Between the drawers of a chest, a thin sheet has to keep dust and dropped items from reaching the drawer below; it carries no drawer. It sits in a frame with a clear opening of 920 mm across and 350 mm front to back, and the frame's inner edges have a groove 10 mm deep and 4.2 mm high all round. Over a year the rear rail moves 2.3 mm either way as the chest's walls swell, while the front rail can be taken as fixed. Four frames in each chest have one, which makes 800 a year.

The sheet must stay in its groove while the frame changes depth. Solid wood would add about 4 mm of swelling of its own across this depth, so I use 4 mm plywood, a stock thickness that slides into the 4.2 mm groove.

It is sawn to 934 x 364 mm. That laps the frame by 7 mm and leaves 3 mm to the bottom of the groove on every edge. Glued in front only, it still has 4.7 mm of lap at the rear when the rail moves away, and 0.7 mm of room when it moves in. The corners stay square and there are no holes.

The model, in CadQuery:

```python
"""Dust panel."""

import cadquery as cq

CASE_W, CASE_D = 1014, 518
FACE_Y = 4
BOARD = 19
FRONT_T = 30                                            # greatest thickness of a drawer front
RAIL_W = 65
RUNNER_W = 28
DUST_T, TONGUE, SWELL = 4, 10, 3                        # dust panel, its groove, room for the sides to move
BACK_T = 4
INNER = CASE_W / 2 - BOARD
RAIL_Y, BACK_Y = FACE_Y + FRONT_T, CASE_D - BACK_T
SPAN = BACK_Y - RAIL_Y - 2 * RAIL_W
OPENING = INNER - RUNNER_W

result = cq.Workplane("XY").box(
    2 * (OPENING + TONGUE - SWELL), SPAN + 2 * (TONGUE - SWELL), DUST_T
)
```
